Three straight exhaust bars stand on each flank of a cleaning robot. A fourth, on the dome above them, completes the row and carries no air.

- Match the row: bars 54 mm long and 4.5 mm high, at 11 mm pitch; the third has its middle 91.5 mm above the floor.
- Outer face within 1 mm of the row's, which lies 180 mm from the robot's vertical axis.
- Bond to the painted dome, whose round skin has a radius of 173.1 mm at height 100.25, 172.0 at 102.25 and 170.6 at 104.75.
- The same piece serves both flanks.
- Load: a knock by hand; indoor use.
- Needed: 80 a year.

The dome curves in two directions while the bar is straight, so a bar bonded along its whole length needs a deep, shaped back. I give it one: the back follows the skin over the full 54 mm length and 4.5 mm height, with a 0.1 mm gap for glue. With its outer face at 179.5 mm, the bar is 6 mm deep at the middle of its lower edge and 11 mm at the ends of its upper edge.

Top and underside are flat, and the piece is symmetrical, so it fits either flank.

The knock is what asks for the whole back. Taken as 50 N down on the bar's outer edge, it acts about 8 mm out from a glue face of 54 x 5.1 mm, measured along the slope, and pulls at its upper edge with less than 2 MPa, where paint lets go at a few MPa. A 4 mm deep bar on two feet, with glue faces of 8 x 2.2 mm, would be lighter, but the same knock would pull at them with about 28 MPa.

Sintered PA12, dyed black, makes the curved back without a tool or a second operation.

The part in CadQuery (millimetres):

```python
"""Top louvre."""

import math
import cadquery as cq

BODY_R, WAIST_Z, DOME_RISE, DOME_POWER = 178, 74, 77, 2.5  # the skin is a superellipse
SEAM_Z = 94
LIGHT_T = 3
CROWN_Z = 145
DOME_Z = SEAM_Z + LIGHT_T
LOUVRE_R = 180
LOUVRE_L = 54
LOUVRE_H = 4.5
LOUVRE_Z = 69.5
LOUVRE_PITCH = 11
sin, cos = (lambda a, f=f: f(math.radians(a)) for f in (math.sin, math.cos))


def skin_line(inset=0.0, low=DOME_Z):
    """Points (r, z) on the dome from its rim to its flat crown, inset inside the skin."""
    first, last = (math.degrees(math.asin(((z - WAIST_Z) / DOME_RISE) ** (DOME_POWER / 2))) for z in (low, CROWN_Z))
    points = []
    for k in range(13):
        t = first + (last - first) * (k / 12) ** 1.3
        u, v = cos(t) ** (2 / DOME_POWER), sin(t) ** (2 / DOME_POWER)
        normal = cq.Vector(u ** (DOME_POWER - 1) / BODY_R, v ** (DOME_POWER - 1) / DOME_RISE, 0).normalized()
        points.append((BODY_R * u - inset * normal.x, WAIST_Z + DOME_RISE * v - inset * normal.y))
    return points


def dome_body(inset=0.0):
    line = skin_line(inset, DOME_Z - 9)
    return (
        cq.Workplane("XZ")
        .moveTo(*line[0])
        .spline(line[1:], includeCurrent=True)
        .lineTo(0, line[-1][1])
        .lineTo(0, line[0][1])
        .close()
        .revolve(360, (0, 0, 0), (0, 1, 0))
    )


LOUVRE_ROWS = [LOUVRE_Z + k * LOUVRE_PITCH for k in range(4)]

low = LOUVRE_ROWS[3] - LOUVRE_H / 2
louvre = (
    cq.Workplane("XY", origin=(160, 0, low))
    .box(LOUVRE_R - 0.5 - 160, LOUVRE_L, LOUVRE_H, centered=(False, True, False))
    .cut(dome_body(-0.1).rotate((0, 0, 0), (0, 0, 1), 180))  # its whole back is glued to the dome
)

result = louvre
```
